Between a welding robot's shoulder and its elbow, 600 mm higher, this link carries everything beyond; the datum is the shoulder axis and its gear's face, outward being to the right. The shoulder gear has a 135 mm spigot, fifteen M8 threads (nine on a 108 mm circle, six on 80) and a 10 mm dowel 56 mm from the axis; the elbow gear's face lies 12 mm further in, with a 105 mm spigot, fifteen M6 (nine on 80, six on 58) and an 8 mm dowel 41 mm out, and steel rings 126 and 92 mm across go under the screw heads. A 40 mm hose pack enters at the shoulder, runs up inside and leaves at the elbow, and two conduit clamps sit 116 mm outward at heights 290 and 352, each on M6 screws at ±27 mm; peak torques are 1300 and 412 N·m, and 400 links are made a year. A saddle on two M6 screws at ±30 mm, at height 103, holds the pack inside. Four stop buffers on M6 studs sit 16 mm inward: at height 137, 52 mm to the front and to the rear, and at 505, 46 mm to the front and 30 to the rear. O-rings of 2 mm cord, 56 and 40 mm in bore, seal the gears' faces, and an M8 plug at each gear's middle lets out its grease.

The shoulder must lift this part, so it is aluminium. A hollow box resists both bending and twist and gives the hose pack its way. One sand core forms it, with walls of about 8 mm. A356 is used as cast, at 85 MPa yield.

Each end has a recess 4 mm deep for the gear's spigot, and a floor, 16 mm thick at the shoulder and 14 at the elbow. At 17 kN a screw and friction 0.15, the shoulder joint holds about 1850 N·m against 1300.

Round pockets, about 134 and 100 mm wide, open outward. Through them the screws are reached and the pack goes in and out, so their edges are rounded to 3 and 2.5 mm.

The spigots already centre the link. Each dowel therefore stands in a radial slot and fixes only the angle.

CAD program (FreeCAD, mm):

```python
"""Link arm. The origin is on the shoulder axis (A2), 110 mm inward of its gear's face; x is forward, outward is -y, and z runs up to the elbow (A3)."""

import math
import FreeCAD as App
import Part
from FreeCAD import Vector

LINK = 600  # A2 to A3
FRONT, BACK, LEFT, RIGHT, UP, DOWN = Vector(1, 0, 0), Vector(-1, 0, 0), Vector(0, 1, 0), Vector(0, -1, 0), Vector(0, 0, 1), Vector(0, 0, -1)
STOCK = 3  # machining stock on castings
SLIP = 0.03
PITCH = {3: 0.5, 4: 0.7, 5: 0.8, 6: 1, 8: 1.25, 10: 1.5, 12: 1.75, 16: 2}
TAP_DRILL = {3: 2.5, 4: 3.3, 5: 4.2, 6: 5, 8: 6.8, 10: 8.5, 12: 10.2, 16: 14}
CLEAR = {3: 3.4, 4: 4.5, 5: 5.5, 6: 6.6, 8: 9, 10: 11, 12: 13.5, 16: 18}


def polar(r, angle):
    return r * math.cos(math.radians(angle)), r * math.sin(math.radians(angle))


def spread(count, start=0):
    return [start + 360 * k / count for k in range(count)]


def circle(at, d, angles):
    """Points on a bolt circle about the y direction."""
    return [at + Vector(u, 0, -v) for u, v in (polar(d / 2, a) for a in angles)]


def outline(corners, origin=Vector(0, 0, 0), across=FRONT, up=LEFT):
    """A closed wire through corners (u, v), or (u, v, radius) where they are rounded."""
    points = [origin + across * c[0] + up * c[1] for c in corners]
    count = len(points)
    turns = []
    for i, (p, c) in enumerate(zip(points, corners)):
        if len(c) > 2:
            radius = c[2]
            a = (points[i - 1] - p).normalize()
            b = (points[(i + 1) % count] - p).normalize()
            half = a.getAngle(b) / 2
            reach = radius / math.tan(half)
            middle = p + (a + b).normalize() * (radius / math.sin(half) - radius)
            turns.append((p + a * reach, middle, p + b * reach))
        else:
            turns.append((p,))
    edges = []
    for i, turn in enumerate(turns):
        if len(turn) > 1:
            edges.append(Part.Arc(*turn).toShape())
        edges.append(Part.LineSegment(turn[-1], turns[(i + 1) % count][0]).toShape())
    return Part.Wire(edges)


def plate(w, h, radius):
    return [(u * w / 2, v * h / 2, radius) for u, v in ((-1, -1), (1, -1), (1, 1), (-1, 1))]


def inset(corners, by):
    """The corners of a convex outline, moved in by a distance."""
    points = [Vector(c[0], c[1], 0) for c in corners]
    moved = []
    for i, (p, c) in enumerate(zip(points, corners)):
        a = (points[i - 1] - p).normalize()
        b = (points[(i + 1) % len(points)] - p).normalize()
        q = p + (a + b) * (by / a.cross(b).Length)
        moved.append((q.x, q.y, *[radius - by for radius in c[2:]]))
    return moved


def drafted(corners, origin, across, up, way, length, taper):
    """A prism along way that narrows by the taper."""
    end = inset(corners, length * math.tan(math.radians(taper)))
    return Part.makeLoft([outline(corners, origin, across, up), outline(end, origin + way * length, across, up)], True, True)


def revolved(corners, points, way):
    solid = Part.Face(outline(corners, up=UP)).revolve(Vector(0, 0, 0), UP, 360)
    turn = App.Rotation(UP, way)
    return [solid.transformed(App.Placement(p, turn).toMatrix()) for p in points]


def flat(at, way, w, h, stock=STOCK):
    """A milled face of w by h about a point. It looks along y."""
    depth = stock + 1
    return [Part.makeBox(w, depth, h, Vector(at.x - w / 2, min(at.y, at.y + way.y * depth), at.z - h / 2))]


def bore(at, way, d, depth, fit=False):
    """A round pocket under a point. fit: a bored seat with a lead-in."""
    r, lead = d / 2, 0.5 if fit else 0
    mouth = [(r, -lead), (r + lead, 0)] if lead else [(r, 0)]
    return revolved([(0, -depth), (r, -depth), *mouth, (0, 0)], [at], way)


def holes(points, way, d, depth, tap=0, seat=(), above=0):
    """Drilled holes under points. tap: the depth of a thread of size d. seat: a counterbore (d, depth).
    above: metal that stands over the points."""
    core = (TAP_DRILL[d] if tap else d) / 2
    steps = [(0, -depth - 0.6 * core), (core, -depth)]
    if tap:
        steps += [(core, -tap)] * (tap < depth) + [(d / 2, -tap)]
    if seat:
        steps += [(d / 2, -seat[1]), (seat[0] / 2, -seat[1])]
    return revolved([*steps, (steps[-1][0], above), (0, above)], points, way)


def tapped(points, way, size, depth, above=0):
    """Blind threads, drilled three pitches deeper."""
    return holes(points, way, size, depth + 3 * PITCH[size], depth, above=above)


def gauge(points, way):
    """Mastering holes. Those of an axis's two links are parallel and in one plane at its zero, and only there do the gauge's ground pins enter them:
    to 0.2 degrees, where one motor turn is 3 or more. The robot stores the motor's angle at zero"""
    return holes(points, way, 4, 7, above=2)


def slot(at, way, length, width, depth):
    """A slot along way, cut outward from a point."""
    along, tip = way * ((length - width) / 2), way * (length / 2)
    side = way.cross(RIGHT) * (width / 2)
    wire = Part.Wire([
        Part.LineSegment(at - along + side, at + along + side).toShape(),
        Part.Arc(at + along + side, at + tip, at + along - side).toShape(),
        Part.LineSegment(at + along - side, at - along - side).toShape(),
        Part.Arc(at - along - side, at - tip, at - along + side).toShape(),
    ])
    return [Part.Face(wire).extrude(RIGHT * depth)]


def cut(shape, features):
    """Takes flats, bores and holes out of a shape."""
    return shape.cut([cutter for cutters in features for cutter in cutters])


def even(rows, count):
    """Rows at even steps of their first value, on curves that pass through the given rows and never overshoot them."""
    rates = [[(v - u) / (b[0] - a[0]) for u, v in zip(a, b)] for a, b in zip(rows, rows[1:])]
    slopes = [rates[0], *([2 * p * q / (p + q) if p * q > 0 else 0 for p, q in zip(a, b)] for a, b in zip(rates, rates[1:])), rates[-1]]
    out = []
    for i in range(count):
        s = rows[0][0] + (rows[-1][0] - rows[0][0]) * i / (count - 1)
        k = min(sum(r[0] <= s for r in rows), len(rows) - 1) - 1
        h = rows[k + 1][0] - rows[k][0]
        t = (s - rows[k][0]) / h
        out.append([(1 + 2 * t) * (1 - t) ** 2 * a + t * (1 - t) ** 2 * h * p + t * t * (3 - 2 * t) * b + t * t * (t - 1) * h * q
                    for a, b, p, q in zip(rows[k], rows[k + 1], slopes[k], slopes[k + 1])])
    return out


DOWEL_ANGLE = 54


class Cycloid:
    """z = 0 is the carrier's output face, and the motor lies toward +z."""

    def __init__(self, carrier, output, output_bolt, dowel):
        self.carrier = carrier
        self.output = output  # (bolt circle, angles within each of three groups)
        self.output_bolt = output_bolt
        self.dowel = dowel  # d, length and circle of the one in the carrier's face. It slips in by hand, so that no press bears on the gear, and the pressure ring keeps it in

    def dowel_at(self, at):
        return circle(at, self.dowel[2], [DOWEL_ANGLE])[0]

    def output_bolts(self, at):
        return [p for d, angles in self.output for p in circle(at, d, [g + a for g in spread(3, 90) for a in angles])]


A2_GEAR = Cycloid(135, ((108, (-17, 0, 17)), (80, (-11, 11))), 8, (10, 28, 112))
A3_GEAR = Cycloid(105, ((80, (-17, 0, 17)), (58, (-11, 11))), 6, (8, 24, 82))
PILOT = 4  # how deep a carrier or a motor's spigot sits in its recess
GREASE_PLUG = 8
FACE_RINGS, CORD, GLAND = {"A2": 56, "A3": 40}, 2, 1.6  # the O-ring under each carrier: its bore, its cord and its recess
A2_Y = -110  # the A2 reducer's output face
CLAMP_BOLT = 27
LINK_CROWN = 10  # how far its outer face is crowned
LINK_ROWS = [(0, 79, -108, -184), (50, 76, -109, -192), (130, 66, -114, -209), (220, 56, -119, -220), (320, 51, -121, -224), (420, 50, -118, -213),
             (510, 55, -112, -184), (570, 60, -108, -160), (600, 60, -108, -156)]  # z, half width, inner face, outer face
LINK_ROOM = [(46, 44, -132, -182), (120, 58, -123, -198), (220, 48, -127, -212), (320, 43, -129, -216), (420, 42, -126, -205), (510, 45, -120, -176), (570, 33, -118, -153)]
A3_Y = -98  # the A3 reducer's output face
LINK_ENDS = [(0, A2_GEAR, A2_Y, 16, 67), (LINK, A3_GEAR, A3_Y, 14, 50)]  # z, reducer, its face, the floor's thickness, the pocket's radius
POCKET_PRINT = 125  # from a pocket's floor to the end of its core
RIM_ROUND, LIP_ROUND = 3, 2.5  # the pockets' edges, outside and inside, over which the welding pack runs
PACK_PAD = Vector(0, -130, 103)
PACK_BOLT = 30
LINK_CLAMPS, LINK_CLAMP_Y = (290, 352), -226
LINK_LUGS = [(137, -52, 52), (505, -30, 46)]  # z, and x of both ends: each carries two buffers, for A2 and for A3
BUFFER_Y = -94
LINK_BOLTS = [holes(gear.output_bolts(Vector(0, y, z)), LEFT, CLEAR[gear.output_bolt], floor + 1) for z, gear, y, floor, _ in LINK_ENDS]
LINK_SLOTS = [(at, (at - Vector(0, y, z)).normalize(), gear.dowel[0] + 2, gear.dowel[0] + SLIP, floor + 1)
              for z, gear, y, floor, _ in LINK_ENDS for at in [gear.dowel_at(Vector(0, y, z))]]
PACK_HOLES = holes([Vector(u * PACK_BOLT, PACK_PAD.y + 18, PACK_PAD.z) for u in (-1, 1)], LEFT, CLEAR[6], 19, seat=(11, 8), above=2)
PAD_THREADS = tapped([Vector(u * 31, LINK_CLAMP_Y, sum(LINK_CLAMPS) / 2) for u in (-1, 1)], RIGHT, 4, 8)  # for the user's own leads
LINK_CLAMP_BOLTS = [Vector(u * CLAMP_BOLT, LINK_CLAMP_Y, z) for z in LINK_CLAMPS for u in (-1, 1)]
LINK_BUFFERS = [tapped([Vector(x, BUFFER_Y, z)], way, 6, 12) for z, x0, x1 in LINK_LUGS for x, way in ((x1, FRONT), (x0, BACK))]
LINK_PLUGS = [holes([Vector(0, y - floor, z)], RIGHT, GREASE_PLUG, floor + 4, floor + 1.5) for z, _, y, floor, _ in LINK_ENDS]  # the reducers' grease comes out at their middles
LINK_GAUGES = [gauge([Vector(LINK_ROWS[0][1], -122, 0)], FRONT), gauge([Vector(-LINK_ROWS[-1][1], -122, LINK)], BACK)]  # A2 and A3
LINK_CUTS = {
    "inner": [f for z, gear, y, _, r in LINK_ENDS for f in (flat(Vector(0, y + PILOT, z), LEFT, 2 * r + 30, 2 * r + 26), bore(Vector(0, y + PILOT, z), LEFT, gear.carrier, PILOT, True))]
    + [bore(Vector(0, y, z), LEFT, FACE_RINGS[axis] + 2 * CORD, GLAND) for axis, (z, _, y, _, _) in zip(("A2", "A3"), LINK_ENDS)] + [*LINK_BOLTS, PACK_HOLES],
    "outer": [*(bore(Vector(0, y - floor - STOCK, z), RIGHT, 2 * r - 7, STOCK) for z, _, y, floor, r in LINK_ENDS),
              flat(Vector(0, LINK_CLAMP_Y, sum(LINK_CLAMPS) / 2), RIGHT, 80, 100), holes(LINK_CLAMP_BOLTS, RIGHT, 6, 22, 20), PAD_THREADS, *LINK_PLUGS],
}


def link_section(z, w, inner, outer):
    """A closed box section: a crowned outer face, and an inner face with draft to both sides."""
    right = [(w, inner - 0.03 * w, 7), (w, outer + LINK_CROWN, 9)]
    left = [(-u, v, r) for u, v, r in right[::-1]]
    return outline([(0, inner), *right, (0, outer - LINK_CROWN * 0.4, 0.4 * w * w / LINK_CROWN), *left], Vector(0, 0, z))


def half_section(z, w, inner, outer):
    half = Part.makeBox(2 * w, 300, 2, Vector(0, (inner + outer) / 2 - 150, z - 1))
    return Part.Face(link_section(z, w, inner, outer)).common(half).Faces[0]


def boss(corners, x0, x1):
    """A lug with the section (y, z) on the mould's parting, and draft to both sides."""
    origin = Vector(0, 0, 0)
    return [drafted(corners, origin, LEFT, UP, FRONT, x1, 1), drafted(corners, origin, LEFT, UP, BACK, -x0, 1)]


def link_skin():
    """The link as moulded. The mould parts at x = 0."""
    walls = Part.makeLoft([link_section(*row) for row in even(LINK_ROWS, 13)], False, False, False, 8).Faces
    pieces = []
    for (z, w, inner, outer), (_, _, y, _, _), way in zip((LINK_ROWS[0], LINK_ROWS[-1]), LINK_ENDS, (LEFT, RIGHT)):
        # the round end without its flat faces, which would lie inside the link
        end = half_section(z, w, inner, outer).revolve(Vector(0, 0, z), way, 180)
        walls += [face for face in end.Faces if face.BoundBox.ZLength > 1]
        pieces.append(Part.makeCylinder((2 * w - 5) / 2, y + PILOT + STOCK - inner + 12, Vector(0, inner - 12, z), LEFT))
    for z, x0, x1 in LINK_LUGS:
        pieces += boss([(BUFFER_Y - 28, z - 17), (BUFFER_Y + 12, z - 12, 9), (BUFFER_Y + 12, z + 12, 9), (BUFFER_Y - 28, z + 17)], x0, x1)
    low, high = LINK_CLAMPS[0] - 13, LINK_CLAMPS[1] + 13
    pieces += boss([(LINK_CLAMP_Y + y, z) for y, z in ((-STOCK, low), (16, low), (16, high), (-STOCK, high))], -CLAMP_BOLT - 10, CLAMP_BOLT + 10)
    skin = Part.Compound(walls)
    skin.sewShape(0.001)
    return Part.Solid(skin.Shells[0]).multiFuse(pieces)


def link_room():
    """The hollow. It lies wholly within the skin."""
    room = Part.makeLoft([link_section(*row) for row in even(LINK_ROOM, 11)], True, False, False, 8)
    return room.cut(drafted(plate(2 * PACK_BOLT + 20, 24, 4), PACK_PAD, FRONT, UP, LEFT, 12, -10))


def link_pockets():
    """The two pockets through which the bolts are reached; these end in prints."""
    pockets = []
    for (z, _, y, floor, r), away in zip(LINK_ENDS, (DOWN, UP)):
        origin = Vector(0, y - floor - STOCK, z)
        pocket = outline([(0, 0), (r - 1, 0, 3), (r + 1, POCKET_PRINT), (0, POCKET_PRINT)], origin, away, RIGHT)
        pockets.append(Part.Face(pocket).revolve(origin, RIGHT, 360))
    return pockets


def pocket_edges(link, end):
    """The rim of a pocket, and the lip where the hollow opens into it."""
    z, _, y, floor, r = end
    loops = []
    for edge in link.Edges:
        if edge.Degenerated or isinstance(edge.Curve, Part.Line):
            continue
        first, last = edge.ParameterRange
        points = [edge.valueAt(t) for t in (first, (first + last) / 2, last)]
        on_wall = all(abs(math.hypot(p.x, p.z - z) - r) < 1.2 for p in points)
        if not on_wall or points[1].y >= y - floor - 12:
            continue
        joined, apart = [edge], []
        for loop in loops:
            if any(v.isSame(w) for v in edge.Vertexes for other in loop for w in other.Vertexes):
                joined += loop
            else:
                apart.append(loop)
        loops = [*apart, joined]
    loops.sort(key=lambda loop: sum(edge.Length for edge in loop), reverse=True)
    return loops[0], loops[1]


def link_casting():
    hollow = link_room().Shells[0]
    hollow.reverse()
    link = Part.Solid(Part.Compound([link_skin().Shells[0], hollow]))
    link = link.cut(link_pockets())
    for end in LINK_ENDS:
        rim, lip = pocket_edges(link, end)
        link = link.makeFillet(RIM_ROUND, rim)
        link = link.makeFillet(LIP_ROUND, lip)
    return link


link = link_casting()
for features in LINK_CUTS.values():
    link = cut(link, features)
link = cut(link, [*LINK_BUFFERS, *LINK_GAUGES, *(slot(*row) for row in LINK_SLOTS)])

result = link
Part.show(result)
```
